Between a hot grill head and the propane cylinder below it, a cart needs a cover that keeps heat and drips off the valve and also carries the grease cup. Heights are from the plane on which the cup's bead rests, and depths run forward from the rear mounting face. That face has two 1/4-20 screws 191 mm either side of centre, 14 mm down. At the front, two upright joints 250 to 253 mm forward have notches 12 mm high whose floors are 5.9 mm down; they are open inward from 187 mm off centre. The side walls' inner faces are 192 mm from centre at the joints and 210 mm at the rear. The cup is 88 mm across, with a 95 mm bead, and its axis is 41 mm forward. It must come out backward by hand with a lift of 6 mm, yet stay put while the cart rolls. Hands pass below the rear edge when cylinders are changed. 4,000 a year.

The load is only a cup of grease, so heat and weather settle the material: stainless 304, 0.8 mm thick, laser-cut and folded.

Sheet this thin needs folded edges. The front lip slopes down at 14° and rests its corners in the two notches. The rear edge turns down 29 mm to meet the mounting screws, and is hemmed because hands pass there.

An 89 mm slot with a round end opens to the rear, so the cup slides in and stops with its axis in place. The bead overlaps each edge by 3 mm. The slot has to cut through the rear flange and leaves it in two halves, each held by one screw. The hem stops there too, so two ends, 0.8 mm thick and 29 mm high, stand beside the cup where fingers grip it, and left raw they can cut them. These ends and the edges of the slot and lugs are therefore rounded to 0.3 mm on both faces, which leaves 0.2 mm flat between. The flat blank is brushed on both faces for this before it is folded, which deburrs its other edges too.

Two lugs, 14 mm long and 5 mm high, are bent up from the slot's edges behind the bead. They stop the cup drifting back, and a 6 mm lift clears them. The sides keep 0.8 mm from the walls.

CAD program (CadQuery, mm):

```python
"""Heat shield. Its top is z = 0; the rear mounting face is y = 181, and y grows toward the rear."""

from math import cos, radians, sin, tan
import cadquery as cq

QUARTER_HOLE = 7.1
SIDE_T = 2  # thickness of the side walls
SEAM_Y = -71
REAR_Y = 183
SEAM_X = 194.5
SPLAY = 4
RELIEF = 2
BRACE_END = 207.5
BRACE_HOLE_X = 191
BRACE_HOLE_Z = (522, 480)
SHIELD_T, SHIELD_R, SHIELD_Z, SHIELD_GAP = 0.8, 1, 494, 0.8
LIP_FROM, LIP_TO, LIP_ANGLE = -52, -76, 14
SHIELD_FLANGE = 29
HEM_L = 5
NOTCH_IN = 7.5
CUP_Y = 140
CUP_SLOT = 89
LUG_Y = CUP_Y + 18
LUG_L = 14
LUG_H = 5
EDGE_R = 0.3  # on both faces, where fingers grip the cup; brushed before folding


def wall_x(y):
    """Half the width over the side walls' outer faces at y."""
    return SEAM_X + (y - SEAM_Y) * tan(radians(SPLAY))


t, rear, inset, step = SHIELD_T, REAR_Y - SIDE_T, SIDE_T + SHIELD_GAP, SEAM_Y + 6
ear, hem, root = SEAM_X - NOTCH_IN - SHIELD_GAP, 2 * t - SHIELD_FLANGE, CUP_SLOT / 2 + t + SHIELD_R + 1
right = [(ear, LIP_TO - 1), (ear, step), (wall_x(step) - inset, step), (wall_x(rear - 8) - inset, rear - 8), (BRACE_END, rear - 4), (BRACE_END, rear + 1)]

bend = CUP_SLOT / 2 + t + SHIELD_R
lug = (
    cq.Workplane("XZ", origin=(0, LUG_Y, 0))
    .moveTo(CUP_SLOT / 2, LUG_H)
    .lineTo(CUP_SLOT / 2, SHIELD_R)
    .tangentArcPoint((bend, -t), relative=False)
    .lineTo(root, -t)
    .lineTo(root, 0)
    .lineTo(bend, 0)
    .tangentArcPoint((bend - SHIELD_R, SHIELD_R), relative=False)
    .lineTo(bend - SHIELD_R, LUG_H)
    .close()
    .extrude(-LUG_L)
    .edges("|X and >Z")
    .fillet(1.5)
    .edges("|Y and >Z")
    .fillet(EDGE_R)  # runs on down the lug's sides
)

lean = radians(LIP_ANGLE)
lip = (LIP_TO, (LIP_TO - LIP_FROM) * tan(lean))
outer = [(rear, 0), (LIP_FROM, 0)]
inner = [(rear - t, -t), (LIP_FROM + t * tan(lean / 2), -t)]
shield = (
    cq.Workplane("YZ")
    .polyline([(rear, hem), *outer, lip, (lip[0] + t * sin(lean), lip[1] - t * cos(lean)), *reversed(inner), (rear - t, hem)])
    .close()
    .extrude(wall_x(rear), both=True)
)
for corners, r in ((outer, SHIELD_R + t), (inner, SHIELD_R)):
    for y, z in corners:
        shield = shield.edges(cq.selectors.NearestToPointSelector((0, y, z))).fillet(r)

# a hem, where the hand that carries the cylinder passes
fold = (
    cq.Workplane("YZ")
    .moveTo(rear, hem)
    .threePointArc((rear - 2 * t, hem - 2 * t), (rear - 4 * t, hem))
    .lineTo(rear - 4 * t, HEM_L - SHIELD_FLANGE)
    .lineTo(rear - 3 * t, HEM_L - SHIELD_FLANGE)
    .lineTo(rear - 3 * t, hem)
    .threePointArc((rear - 2 * t, hem - t), (rear - t, hem))
    .close()
    .extrude(wall_x(rear), both=True)
)

outline = (
    cq.Workplane("XY")
    .polyline(right + [(-x, y) for x, y in reversed(right)])
    .close()
    .extrude(SHIELD_FLANGE + 1, both=True)
)
cup_slot = (
    cq.Workplane("XY", origin=(0, CUP_Y + CUP_SLOT, 0))
    .slot2D(3 * CUP_SLOT, CUP_SLOT, 90)
    .extrude(SHIELD_FLANGE + 2, both=True)
)
relief = (
    cq.Workplane("XY", origin=(0, LUG_Y + LUG_L / 2, 0))
    .box(2 * root, LUG_L + 2 * RELIEF, 2 * SHIELD_FLANGE)
    .edges("|Z")
    .fillet(0.9)
)
brace_holes = (
    cq.Workplane("XZ", origin=(0, rear, 0))
    .pushPoints([(s * BRACE_HOLE_X, BRACE_HOLE_Z[1] - SHIELD_Z) for s in (-1, 1)])
    .circle(QUARTER_HOLE / 2)
    .extrude(2 * t)
)

# from the slot's round end, the rounding runs on along its sides and down the flange's ends
slot_end = [cq.selectors.NearestToPointSelector((0, CUP_Y - CUP_SLOT / 2, z)) for z in (0, -t)]

shield = (
    shield.union(fold)
    .intersect(outline)
    .cut(cup_slot)
    .edges(slot_end[0] + slot_end[1])
    .fillet(EDGE_R)
    .cut(relief)
    .union(lug)
    .union(lug.mirror("YZ"))
    .cut(brace_holes)
)

result = shield
```
